We need the lower half of the middle hinge in an exoskeleton's left folding arm. It ends a link and carries the next link above it.

Datum: the vertical hinge axis.
- Link tube: eight-sided, 25 mm across flats, 1.5 mm wall, inner corners of 2.5 mm radius. It ends 26 mm from the axis, and its centre line lies midway between the bushing flanges' outer faces. Its side walls have holes for M3 screws, 9 mm from that end.
- Two bushings: 12 mm outside, pressed in from above and below. Their 15 × 1 mm flanges have outer faces 30 mm apart.
- The next link's stop key: radius 10.3 mm, 4.8 mm wide, end centres 90° apart, reaching 7 mm below our top face. Its middle swings 155° clockwise from above the tube, seen from above. We stop it at both ends.
- Sensor cap underneath: two M2.5 screws, 16 mm toward the tube and 6.5 mm either side.

Loads: 56 N m of tilt, and 4.4 kN from the key in a knock. Damp, dusty sites; 20 a year.

The fitting has to hold two bushings in line, stop a key and join a thin tube. I mill it from 6061-T6 in three set-ups and anodise it. The 12 mm seat is reamed right through, so both bushings share one axis.

The body is 28 mm high, which sets the flange faces 30 mm apart. The key runs in a curved slot 5.2 mm wide and 7.5 mm deep, 0.5 mm deeper than the key reaches. A knock puts 4,400 / (4.8 × 7) = 131 MPa on the slot's end, about half the alloy's yield. The slot's inner edge lies at 7.7 mm radius, just outside the flange, so a 1.7 mm wall is left round the seat to carry it.

A 21.7 mm eight-sided spigot, 25 mm long, enters the tube with 0.15 mm of glue all round. Cross threads take the M3 screws. A 14.5 mm core hole saves about 16 g, and the spigot still sees only some 60 MPa from the tilt.

CAD program (OpenSCAD, mm):

```openscad
// Left barrel fitting.

$fn = 96;
eps = 0.01;

LEFT = -1;
HINGE_RANGES = [[-120, 0], [0, 155], [-75, 115]];  // each link against the one before
BOND = 0.15;  // glue line round each insert
TUBE_AF = 25;
TUBE_WALL = 1.5;
SPIGOT_AF = TUBE_AF - 2 * (TUBE_WALL + BOND);
SPIGOT_CORNER = 2.5;
FITTING = 28;
FITTING_LENGTH = 26;
FITTING_CORNER = 2;
SPIGOT_LENGTH = 25;
CORE_D = 14.5;
CORE_DEPTH = 36;
TUBE_SCREW = 9;
BUSH_D = 12;
BUSH_FLANGE = 1;
KEY_R = 10.3;
KEY_WIDTH = 4.8;
KEY_SPAN = 90;
KEY_HEIGHT = 8;
SLOT_PLAY = 0.4;
STOP_DEPTH = KEY_HEIGHT - BUSH_FLANGE + 0.5;
LEAD_IN = 0.5;
SENSOR_SCREWS = [[-16, -6.5], [-16, 6.5]];
SENSOR_SCREW_D = 2.5;
SENSOR_SCREW_DEPTH = 5;
PITCH = 0.45;  // of the sensor screws
POINT = 0.3;  // a drill's point over its diameter

side = LEFT;
hinge = 1;

function polar(radius, angle) = radius * [cos(angle), sin(angle)];

module octagon(af, radius) {
    offset(r = radius) offset(delta = -radius)
        rotate(22.5) circle(d = af / cos(22.5), $fn = 8);
}

// A curved slot or key with round ends, whose centres lie `span` degrees apart.
module arc_slot(radius, middle, span, width) {
    steps = ceil($fn * span / 360);
    cap = $fn / 2;
    rotate(middle - span / 2)
        polygon([
            for (i = [0 : steps]) polar(radius + width / 2, span * i / steps),
            for (i = [1 : cap - 1]) polar(radius, span) + polar(width / 2, span + 180 * i / cap),
            for (i = [steps : -1 : 0]) polar(radius - width / 2, span * i / steps),
            for (i = [1 : cap - 1]) polar(radius, 0) + polar(width / 2, 180 + 180 * i / cap)
        ]);
}

// A blind hole up along z, with a drill's point at its end.
module drilled(d, depth) {
    rotate_extrude()
        polygon([[0, -eps], [d / 2, -eps], [d / 2, depth], [0, depth + POINT * d]]);
}

// A blind thread up along z, with the end of its pilot hole.
module tapped(d, depth, pitch) {
    cylinder(d = d, h = depth + eps * 0);
    translate([0, 0, -eps]) cylinder(d = d, h = depth + eps);
    drilled(d - pitch, depth + 2.5 * pitch);
}

// The slot in a barrel's top in which the next link's key runs, clear of both sides, and meets an end at each end of the travel.
module stop_slot(hinge, side) {
    low = HINGE_RANGES[hinge][0];
    high = HINGE_RANGES[hinge][1];
    middle = side * (180 + (low + high) / 2);
    span = KEY_SPAN + high - low - (SLOT_PLAY - 0.1) / KEY_R * 180 / PI;
    translate([0, 0, FITTING / 2 - STOP_DEPTH])
        linear_extrude(STOP_DEPTH + eps)
            arc_slot(KEY_R, middle, span, KEY_WIDTH + SLOT_PLAY);
}

// Bushing seat of a hinge, and the threads for its sensor.
module barrel_holes() {
    cylinder(d = BUSH_D, h = FITTING + 2 * eps, center = true);
    for (end = [0, 1])
        mirror([0, 0, end])
            translate([0, 0, FITTING / 2 - LEAD_IN])
                cylinder(r1 = BUSH_D / 2, r2 = BUSH_D / 2 + LEAD_IN + eps, h = LEAD_IN + eps);
    for (at = SENSOR_SCREWS)
        translate([at[0], at[1], -FITTING / 2])
            tapped(SENSOR_SCREW_D, SENSOR_SCREW_DEPTH, PITCH);
}

// An insert's eight-sided spigot, up along z.
module spigot(length) {
    hull() {
        translate([0, 0, -eps])
            linear_extrude(length - LEAD_IN + eps)
                octagon(SPIGOT_AF, SPIGOT_CORNER);
        linear_extrude(length)
            octagon(SPIGOT_AF - 2 * LEAD_IN, SPIGOT_CORNER - LEAD_IN);
    }
}

module spigot_holes() {
    translate([-FITTING_LENGTH - SPIGOT_LENGTH, 0, 0])
        rotate([0, 90, 0])
            drilled(CORE_D, CORE_DEPTH);
    translate([-FITTING_LENGTH - TUBE_SCREW, 0, 0])
        rotate([90, 0, 0])
            cylinder(d = 3, h = SPIGOT_AF + 2 * eps, center = true);
}

// A hinge fitting round the z axis, with its spigot along -x.
module fitting() {
    linear_extrude(FITTING, center = true)
        hull() {
            octagon(FITTING, FITTING_CORNER);
            translate([-FITTING_LENGTH, -FITTING / 2])
                square([FITTING_LENGTH, FITTING]);
        }
    translate([-FITTING_LENGTH, 0, 0])
        rotate([0, -90, 0])
            spigot(SPIGOT_LENGTH);
}

difference() {
    fitting();
    stop_slot(hinge, side);
    spigot_holes();
    barrel_holes();
}
```
